- Keeps dust and fine chips off a guide shaft just ahead of the rollers, and leaves a film of oil on it.
- Datum: the shaft's centre; x away from the rail, y toward the carriage's front.
- Shaft: 8 mm, chromed, sliding past at up to 500 mm/s, both ways.
- Pocket, in the carriage's end cap: x = 0 to 12.5, y = -5 to 13, outer corners 2.5 mm radius, 3.4 mm deep along the shaft. The carriage closes it from y = 6.5 to 13 only; the rest is open toward the rollers.
- The rail's flank is at x = 1.5 and must not be rubbed.
- It must keep touching as it wears, with no spring and no adjustment.
- 2400 a year, replaced in service.

It has to hold oil, give way and cost almost nothing, so it is felt, die cut from 4 mm sheet.

Its own squeeze does the work of a spring. The 3.4 mm pocket presses the 4 mm felt by 15 %, but the carriage alone backs it only from y = 6.5 to 13. The other 11.5 mm, with the shaft, would have nothing behind it, and the shaft could drag the felt in toward the rollers whenever this end leads. So I ask the end cap's designer for a 1 mm steel plate of the cap's outline, with the same holes for its two screws and the belt's tension key, between cap and carriage to close the pocket there; the squeeze then keeps the felt from shifting as the shaft changes direction. The plate sets the cap 1 mm further out. That leaves the cap's M3 × 8 screws 4.5 mm of thread, and the carriage 16 mm from limit switch to buffer, of which braking takes up to 14 mm. Toward the shaft, I cut the 4 mm arc 1 mm closer to the rail than the shaft really sits. The felt behind it is 9.5 mm wide when free and 8.5 mm in place, about 11 % squeeze, so there is 1 mm of wear before contact is lost.

The outline is 10.5 × 18 mm and meets three sides of the pocket, with the same 2.5 mm outer corners. It starts at x = 2, which leaves 0.5 mm to the rail's flank.

The part in build123d (millimetres):

```python
"""Wiper. Oiled felt at its free size; the end cap squeezes it against the steel plate on the carriage and the shaft.

The origin is not the brief's datum: here the shaft's centre is at x = 22.5, y = -8, and y runs toward the carriage's back.
"""

from build123d import *

HEAD_W = 48
ROD_D, ROD_X, ROD_Y = 8, 22.5, -8
WIPER_T, WIPER_X, WIPER_Y = 4, (HEAD_W / 2 + 0.5, 35), (-21, -3)
WIPER_PRESS = 1
WIPER_R = 2.5


def outline(points, radius=0):
    with BuildSketch() as sketch:
        clockwise = sum((b[0] - a[0]) * (b[1] + a[1]) for a, b in zip(points, points[1:] + points[:1])) > 0
        Polygon(*(points[::-1] if clockwise else points), align=None)
        if radius:
            fillet(sketch.vertices(), radius)
    return sketch.sketch


def span(x0, x1, y0, y1, radius=0):
    return outline([(x0, y0), (x1, y0), (x1, y1), (x0, y1)], radius)


with BuildPart() as wiper:
    with BuildSketch() as felt:
        add(span(*WIPER_X, *WIPER_Y))
        fillet(felt.vertices().group_by(Axis.X)[-1], WIPER_R)
        with Locations((ROD_X - WIPER_PRESS, ROD_Y)):
            Circle(ROD_D / 2, mode=Mode.SUBTRACT)
    extrude(amount=WIPER_T / 2, both=True)

result = wiper.part
```
